- Holds a whip antenna beside one arm of a drone, pointing down.
- Datum: the arm's axis, with x along it, y sideways and z up. The arm is a 22.225 mm tube that may not be drilled.
- A cap closes round the tube from below. It is 32 mm long and 41 mm wide, and its flange is 4 mm thick, with its top at z = −0.4. Screws of 2.9 × 13 mm come up through it at x = ±10, y = ±16.5.
- The antenna weighs 12 g and its body is 9 mm thick. Its M6 × 0.75 stud is 9 mm long and takes a nut 10 mm across flats and 3.2 mm high. The body must clear the cap.
- The arm shakes at 70 to 110 Hz.
- Open air, dry; 40 a year.

At 40 a year no mould pays, so the bracket is sintered PA12. It is built with the tube bore upright, which keeps the bore round.

Its lower part is the upper half of the clamp. The bore is 22.2 mm and the flange starts 0.4 mm above the axis, so that the screws pull a 0.8 mm gap together and grip the tube. Four bosses rise to z = 8.8. The screws' tips reach 8.6, so they stay inside, and the 2.3 mm holes let them cut their own thread.

The antenna hangs from a tab 3 mm thick and 12 mm wide, just over the nut's corners. Its hole is at y = 26. The antenna's body then starts at 21.5 mm, 1 mm outside the cap's edge. Of the 9 mm stud, 6 mm is left above the tab for the nut.

A web 8 mm wide joins the tab to the flange, so that the overhang doesn't swing with the arm.

The model, in CadQuery:

```python
"""Antenna bracket."""

import cadquery as cq

seat_d = 22.2  # bore of the split clamps, drawn shut
pilot_d = 2.3
pod_split = 0.4
saddle_l, saddle_flange, saddle_r, saddle_boss_d, saddle_boss_z = 32, 4.4, 13.1, 6.6, 8.8
saddle_screws = [(x, y) for x in (-10, 10) for y in (-16.5, 16.5)]
antenna_y, antenna_z, antenna_tab = 26, 12, 3


def clamp_half():
    flange = (
        cq.Workplane("XY", origin=(0, 0, pod_split))
        .box(saddle_l, 41, saddle_flange - pod_split, centered=(True, True, False))
        .edges("|Z")
        .fillet(3)
    )
    arch = (
        cq.Workplane("YZ")
        .polyline([(-12.6, 1), (12.6, 1), (12.6, 7), (7, saddle_r), (-7, saddle_r), (-12.6, 7)])
        .close()
        .extrude(saddle_l / 2, both=True)
    )
    bore = cq.Workplane("YZ").circle(seat_d / 2).extrude(saddle_l, both=True)
    return flange.union(arch).cut(bore)


def make_saddle():
    """The upper half of a four-screw clamp."""
    bosses = (
        cq.Workplane("XY", origin=(0, 0, saddle_flange))
        .pushPoints(saddle_screws)
        .circle(saddle_boss_d / 2)
        .extrude(saddle_boss_z - saddle_flange)
    )
    return (
        clamp_half()
        .union(bosses)
        .copyWorkplane(cq.Workplane("XY", origin=(0, 0, saddle_boss_z)))
        .pushPoints(saddle_screws)
        .hole(pilot_d)
    )


tab = (
    cq.Workplane("XY", origin=(0, 0, antenna_z))
    .center(0, antenna_y / 2 + 2)
    .slot2D(antenna_y - 4 + 12, 12, 90)
    .extrude(antenna_tab)
)
gusset = (
    cq.Workplane("YZ")
    .polyline([(12, 3), (20, 3), (20, antenna_z + 1), (6, antenna_z + 1)])
    .close()
    .extrude(4, both=True)
)

result = (
    make_saddle()
    .union(tab)
    .union(gusset)
    .copyWorkplane(cq.Workplane("XY", origin=(0, 0, antenna_z + antenna_tab)))
    .pushPoints([(0, antenna_y)])
    .hole(6.4)
)
```
